A holding brake grips a motor's shaft by squeezing this disc between two steel faces. Two bought lining rings, 116 × 88 × 1.5 mm, are bonded to it, one on each side. It rides on a hub with 44 involute teeth of module 1.5 and 20°, 69 mm over the tips, and must slide on them by 0.25 mm and pass 45 N m. Three fixed pins stand round it, their inner sides 58.5 mm from the axis. Speeds reach 4,500 rpm with the brake open. The maker needs 4,000 discs a year.

The disc is a thin carrier for the linings, with a toothed hole. Its outside matches theirs at 116 mm, which leaves 0.5 mm to the pins.

Torque passes at the 33 mm pitch radius: 45 / 0.033 = 1,360 N. If only a quarter of the teeth bear, at 3 mm thickness and 2.85 mm of depth, the pressure is 1,360 / (11 × 3 × 2.85) = 14 MPa. Mild steel of 3 mm is enough.

The tooth spaces are 0.08 mm wider than nominal, and they reach 69.6 mm, so the hub's tips clear by 0.3 mm and the disc can slide. The hole's smallest diameter is 63.3 mm.

The blank is laser cut and the teeth are broached, since they must slide smoothly on the hub. A phosphate coat gives the lining adhesive a hold.

CAD program (FreeCAD, mm):

```python
"""Friction disc."""

import math
import FreeCAD as App
import Part
from FreeCAD import Vector

BACKLASH = 0.08
DISC_D = 116
DISC_T = 3
HUB_MODULE = 1.5
HUB_TEETH = 44


def polar(r, angle):
    return Vector(r * math.cos(math.radians(angle)), r * math.sin(math.radians(angle)), 0)


def tooth_outline(module, teeth, shift=0, thinner=0, tip=None, root=None):
    """Involute teeth of 20 degrees, the first on +x."""
    pitch, pressure = module * teeth / 2, math.radians(20)
    base, tip, root = pitch * math.cos(pressure), tip or pitch + module * (1 + shift), root or pitch - module * (1.25 - shift)
    thick = module * (math.pi / 2 + 2 * shift * math.tan(pressure)) - thinner

    def flank(r):
        roll = math.acos(min(base / r, 1))
        return math.degrees(thick / (2 * pitch) + math.tan(pressure) - pressure - math.tan(roll) + roll)

    middle = (root + tip) / 2
    edges = []
    for k in range(teeth):
        at, step = 360 / teeth * k, 360 / teeth
        for points in (
            [polar(r, at - flank(r)) for r in (root, middle, tip)],
            [polar(tip, at + side * flank(tip)) for side in (-1, 0, 1)],
            [polar(r, at + flank(r)) for r in (tip, middle, root)],
            [polar(root, at + flank(root)), polar(root, at + step / 2), polar(root, at + step - flank(root))],
        ):
            edges.append(Part.Arc(*points).toShape())
    return Part.Face(Part.Wire(edges))


def disc_spline():
    """The hub's teeth with room round them."""
    pitch = HUB_MODULE * HUB_TEETH / 2
    return tooth_outline(HUB_MODULE, HUB_TEETH, thinner=-BACKLASH, tip=pitch + 1.2 * HUB_MODULE, root=pitch - 0.9 * HUB_MODULE)


disc = Part.makeCylinder(DISC_D / 2, DISC_T)
disc = disc.cut(disc_spline().extrude(Vector(0, 0, DISC_T)))

result = disc
Part.show(result)
```
